Inside a glider's dry hull, a battery of fourteen sticks, each 34 mm across and 0.96 kg, slides along a beam and rolls 90° either way with it. Three frames, 60 a year, hold the sticks. Dimensions are from the hull's axis. The beam is 40 mm square and centred there, and the finished battery must go onto it from below. Each frame hangs from a bracket, 104 mm wide, whose underside is 36 mm above the axis, by two M5 screws 31 mm either side that enter by 11 mm. Three M5 tie rods pass at a radius of 97.5 mm: one at the bottom, two 10° above the horizontal. The hull's bore has a radius of 109 mm. When the glider is snatched at 2 g, a frame bears about 100 N in any direction.

Because the battery goes on from below, the frame is a C, open at the top. Its slot is 48 mm wide and ends 24 mm below the axis, so the beam has 4 mm on three sides. A wider step at 36 mm seats the bracket.

I pack ten sticks on an 85 mm radius, 25° apart, and four on 50 mm in the gaps. That fills the low side, and a low, off-centre mass is what makes rolling the battery useful. Holes of 34.4 mm leave webs of 2.4 mm between outer sticks and 2.8 mm at the rim, which is 105 mm in radius and so 4 mm clear of the bore.

Acetal insulates the sticks and lets them slide in. The frame is routed from 12 mm plate, thick enough to tap M5 into its edge. These threads are 12.5 mm deep. With the pack rolled by about 52°, the frame pries about the bracket's edge, 52 mm from the middle, and one of them carries 100 × (52 cos 52° + 67 sin 52°)/83 = 102 N. They work hardest when the snatch comes along the hull: the frame then pries about the edge of its own face, 6 mm from the screws, and with no help from the tie rods each carries 100 × 67/(2 × 6) = 558 N. Over half the thread's cylinder, π × 5 × 11/2 = 86 mm², that is 6.5 MPa of shear, and acetal bears over 50. The slot's inner corners are rounded by 8 mm, where the C would crack first.

The model, in CadQuery:

```python
"""Moving cell frame, drawn lying flat: the hull's axis is the Z axis, and +Y is up in the glider."""

import math
import cadquery as cq


def polar(radius, *angles, about=(0, 0)):
    return [(about[0] + radius * math.cos(math.radians(a)), about[1] + radius * math.sin(math.radians(a))) for a in angles]


PITCH = {3: 0.5, 4: 0.7, 5: 0.8, 6: 1, 8: 1.25, 10: 1.5}
CLEAR = {3: 3.4, 4: 4.5, 5: 5.5, 6: 6.6, 8: 9}
BEAM_W = 40
STICK_D = 34
STICK_PLAY = 0.4
PACK_R = 105
MOVING_STICKS = polar(85, *[157.5 + 25 * k for k in range(10)]) + polar(50, *[195 + 50 * k for k in range(4)])
MOVING_RODS = polar(97.5, 170, 270, 10)
CELL_FRAME_T = 12
CARRIAGE_TOP = BEAM_W / 2 + 16
BRACKET_W = 104
HANGER_Y = 31


def tapped(d, depth, pitch=None):
    """A blind thread with its deeper core hole."""
    pitch = pitch or PITCH[d]
    core = round(d - pitch + 0.01, 1)
    core_depth = depth + round(1.7 * pitch, 1)
    return (
        cq.Workplane("XY")
        .polyline([
            (0, 0),
            (d / 2, 0),
            (d / 2, -depth),
            (core / 2, -depth),
            (core / 2, -core_depth),
            (0, -core_depth - 0.3 * core),
        ])
        .close()
        .revolve(360, (0, 0), (0, 1))
    )


def moving_plate(thickness, radius=PACK_R):
    """A C that slips up over the beam, with a shoulder for the brackets."""
    top = 53
    tip = math.sqrt(radius**2 - top**2)
    shoulder = (BRACKET_W + 10) / 2
    slot = (BEAM_W + 8) / 2
    floor = -BEAM_W / 2 - 4
    return (
        cq.Workplane("XY")
        .moveTo(-tip, top)
        .lineTo(-shoulder, top)
        .lineTo(-shoulder, CARRIAGE_TOP)
        .lineTo(-slot, CARRIAGE_TOP)
        .lineTo(-slot, floor)
        .lineTo(slot, floor)
        .lineTo(slot, CARRIAGE_TOP)
        .lineTo(shoulder, CARRIAGE_TOP)
        .lineTo(shoulder, top)
        .lineTo(tip, top)
        .threePointArc((0, -radius), (-tip, top))
        .close()
        .extrude(thickness)
        .edges("|Z")
        .filter(lambda e: e.Center().y < -1)
        .fillet(8)
        .edges("|Z")
        .filter(lambda e: e.Center().y > 1 and abs(e.Center().x) > BEAM_W)
        .fillet(3.5)
    )


thickness = CELL_FRAME_T
rods = MOVING_RODS
sticks = MOVING_STICKS
hangers = [(y, CARRIAGE_TOP) for y in (-HANGER_Y, HANGER_Y)]

plate = (
    moving_plate(thickness)
    .faces(">Z")
    .workplane(origin=(0, 0, 0))
    .pushPoints(rods)
    .hole(CLEAR[5])
    .faces(">Z")
    .workplane(origin=(0, 0, 0))
    .pushPoints(sticks)
    .hole(STICK_D + STICK_PLAY)
)
for x, y in hangers:
    plate = plate.cut(tapped(5, 12.5).translate((x, y, thickness / 2)))

result = plate
```
